Needed: the long edge member of a lifting deck, 60 a year.

The deck is a 4 mm steel skin, 2,400 × 1,200 mm, on a welded frame. Its two main beams run lengthwise, with their outer faces 405 mm from the deck's middle line. The edge member stiffens the skin outside them and closes the deck's side.

- It lies under the skin, flush with the 2,400 mm edge, and meets an end member of the same depth at each corner.
- With the deck lowered, the chassis is 149 mm below the skin.
- Payload: 10 kN, spread along the deck. Taken as shared by four lengthwise members, that is 2.5 kN on this one, carried only at its ends.
- It should sag less than 5 mm, and show no open ends.
- The frame is painted after welding and used indoors.

A rectangular tube gives a straight, closed side without folding or pressing, and at this number sawing is all it needs. I take 40 × 90 × 3 mm in S355, with the 90 mm upright; that leaves 59 mm above the chassis.

Between the end members it spans 2.32 m. With 2.5 kN spread over it the moment is 725 N m, and the section's modulus of 15.7 cm³ makes that 46 MPa. It sags 2.7 mm, without counting the help of the skin.

Both ends are mitred at 45°, so the outer face is 2,400 mm long and the inner one 2,320 mm. The corner joint then leaves no open end to cap.

Welding closes the tube, and the trapped air has to escape. A 5 mm vent in the middle of the underside lets it out where nobody sees the hole.

The model, in CadQuery:

```python
"""Deck side."""

import cadquery as cq

LENGTH = 2400
VENT_D = 5
EDGE_TUBE = (40, 90, 3)
section = EDGE_TUBE
length = LENGTH - EDGE_TUBE[0]
mitred = True
vent = True

w, h, wall = section
blank = length + 2 * w * mitred
bore = cq.Workplane("XY").box(blank, w - 2 * wall, h - 2 * wall).edges("|X").fillet(wall)
tube = cq.Workplane("XY").box(blank, w, h).edges("|X").fillet(2 * wall).cut(bore)

if mitred:
    mitre = (
        cq.Workplane("XY")
        .polyline([(w - length / 2, -w), (length / 2 - w, -w), (length / 2 + w, w), (-length / 2 - w, w)])
        .close()
        .extrude(h, both=True)
    )
    tube = tube.intersect(mitre)

if vent:
    tube = tube.cut(cq.Workplane("XY").circle(VENT_D / 2).extrude(-h))

result = tube
```
